This piece carries the gearbox and motor that turn a work spindle, and holds their pinion in mesh with the spindle's gear.

- Datum: the pinion's axis, nominally 168 mm below the spindle. The centre distance must be adjustable by 0.5 mm each way at assembly.
- Gearbox: 110 mm pilot, with four M8 threads on a 135 mm circle at 45°.
- Frame: two flat ledges with M12 threads, 112 mm to each side, 40 mm above and 60 mm below the axis.
- The frame's sides stand 260 mm apart.
- The pinion gives 250 N m, 500 at peak, on a pitch radius of 44 mm. Gearbox and motor weigh 27 kg.
- Twenty a year, indoors under a hood, with grease about.

At peak the teeth push with 500/0.044 = 11.4 kN, about 12 with the separating force. Four M12 screws share that as 3 kN each, and the torque adds about 1 kN at their 120 mm radius. Friction under a tightened M12 holds more than this, so no dowels are needed.

That leaves the holes free to set the mesh. At 13.5 mm they let the plate shift 0.75 mm each way before the screws are tightened. The plate is 256 mm wide, 2 mm clear of the frame on each side, so the sides do not stop it.

I cut it by laser from 20 mm S235. The laser leaves the gearbox's hole at 108 mm, and it is then bored to 110 H7 to fit the pilot. Four M8 screws hold the gearbox from the pinion's side. Alone they would not hold it at peak. These screws stand at a radius of only 67.5 mm, so each would take 3 kN of the push and 1.9 kN from the torque, up to 4.8 kN together, while friction under an M8 of class 8.8 holds about 17 kN x 0.15 = 2.6 kN. In a plain laser-cut hole of 110.4 mm the gearbox would slip 0.2 mm and disturb the mesh. In the bore the pilot takes the push and the screws only the torque, 1.9 kN of the 2.6 kN that each holds. All holes are plain, so the plate needs no threads. It is painted, except in the bore, where paint would keep the pilot out, and where the ledges, the gearbox and the screw heads bear: paint would creep there and slacken the screws. Those faces are wiped free of grease before they are clamped.

The part in CadQuery (millimetres):

```python
"""Drive plate."""

import cadquery as cq

CLEAR = {8: 9, 12: 13.5}  # ISO 273, medium
FRAME = dict(inside=130)
DRIVE_PLATE = dict(t=20, half=80, screws=[(u, v) for u in (-112, 112) for v in (-60, 40)])
GEARBOX = dict(pilot=110, screws=dict(radius=135 / 2, startAngle=45, angle=360, count=4))

result = (
    cq.Workplane("XY")
    .rect(2 * FRAME["inside"] - 4, 2 * DRIVE_PLATE["half"])
    .extrude(DRIVE_PLATE["t"])
    .edges("|Z")
    .fillet(10)
    .faces(">Z")
    .workplane(origin=(0, 0, 0))
    .tag("top")
    .hole(GEARBOX["pilot"])  # H7, bored after the laser, which leaves it 2 smaller
    .workplaneFromTagged("top")
    .polarArray(**GEARBOX["screws"])
    .hole(CLEAR[8])
    .workplaneFromTagged("top")
    .pushPoints(DRIVE_PLATE["screws"])
    .hole(CLEAR[12])
)
```
